A potentiometer reads the angle of a servo's output gear, and this part joins the two. Heights are from its lower end.

- From below: the potentiometer's shaft, Ø1.5 with a flat 0.4 deep, enters up to 2.1. The potentiometer's body ends 0.2 below the part.
- From above: the gear's lower end is at 2.8. A slot across it, 1.6 wide and parallel to the shaft's flat, goes up to 4.3.
- Round it: a Ø5 hole, and from 2.8 up a Ø4 bearing bore.
- Travel 95° each way, at very little torque.
- No lost motion at either end, since it would upset the steering's neutral. Slots and shafts vary by a few hundredths.
- The gear is lifted off by hand for service.
- 1,500 a year; small single-cavity moulds are possible.

Taking up a few hundredths of variation without play calls for something that gives, so the part is moulded in acetal with small crush ribs at both ends.

The upper end is a blade 1.5 mm thick, loose in the 1.6 mm slot. Two ribs on each flat bring it to 1.76 mm, so each is squeezed by 0.08 mm. Their tops are bevelled, which lets the gear go back on by hand. The lower end is a D-shaped socket with 0.05 mm of clearance, where two ribs press the shaft onto its flat.

The body is Ø3.2 and 4.2 mm long, which leaves 0.1 mm below the slot's end. It tapers by 0.6° toward the blade for release from the cavity, while a core pin forms the socket. Half a millimetre of solid plastic remains between socket and blade.

The model, in CadQuery:

```python
"""Sensor coupling."""

import math
import cadquery as cq

GAP, END_PLAY = 0.2, 0.1  # clearances along the axis
LEAD_IN = 0.3
DECK = 23.5
LOWER_BEARING_WIDTH = 4  # 694ZZ, static rating 350 N; 270 N from the teeth at stall
LOWER_BEARING_Z = DECK - END_PLAY - LOWER_BEARING_WIDTH
BLADE_T, BLADE_L = 1.6, 1.4  # width of the slot across the gear's lower end, and the blade's reach into it
BAY_TOP = 15.7
POT_PILOT_H = 0.8
POT_SHAFT_D, POT_SHAFT_FLAT, POT_SHAFT_L = 1.5, 0.4, 3
COUPLING_D, COUPLING_PLAY = 3.2, 0.05
RIB_R, RIB_BITE, RIB_PITCH, RIB_ANGLES = 0.3, 0.08, 1.4, (225, 315)  # crush ribs take the backlash out of both its ends
COUPLING_Z = BAY_TOP + POT_PILOT_H + END_PLAY
COUPLING_L = LOWER_BEARING_Z + BLADE_L - COUPLING_Z


def polar(radius, angle):
    return radius * math.cos(math.radians(angle)), radius * math.sin(math.radians(angle))


def pot_shaft_outline(play=0):
    return (
        cq.Sketch()
        .circle(POT_SHAFT_D / 2 + play)
        .push([(0, POT_SHAFT_D - POT_SHAFT_FLAT)])
        .rect(2 * POT_SHAFT_D, POT_SHAFT_D, mode="s")
        .reset()
    )


coupling = cq.Workplane("XY").circle(COUPLING_D / 2).extrude(COUPLING_L, taper=0.6)

# blade with two ribs on each flat, and their lead-in
crest = BLADE_T / 2 + RIB_BITE
cheek_y = (BLADE_T - 2 * COUPLING_PLAY + COUPLING_D) / 2
cheeks = (
    cq.Sketch()
    .push([(0, -cheek_y), (0, cheek_y)])
    .rect(COUPLING_D, COUPLING_D)
    .reset()
    .rarray(RIB_PITCH, 2 * (crest - RIB_R), 2, 2)
    .circle(RIB_R, mode="s")
    .reset()
)
coupling = coupling.cut(
    cq.Workplane("XY", origin=(0, 0, COUPLING_L)).placeSketch(cheeks).extrude(-BLADE_L - GAP)
)
lead_in = cq.Workplane("XY").box(COUPLING_D, 2 * LEAD_IN, 2 * LEAD_IN).rotate((0, 0, 0), (1, 0, 0), 45)
for side in (1, -1):
    coupling = coupling.cut(lead_in.translate((0, side * crest, COUPLING_L)))

# socket with two ribs, which press the shaft onto its flat
socket = (
    pot_shaft_outline(COUPLING_PLAY)
    .push([polar(POT_SHAFT_D / 2 - RIB_BITE + RIB_R, angle) for angle in RIB_ANGLES])
    .circle(RIB_R, mode="s")
    .reset()
)
coupling = coupling.cut(
    cq.Workplane("XY").placeSketch(socket).extrude(BAY_TOP + POT_SHAFT_L - COUPLING_Z)
)

result = coupling
```
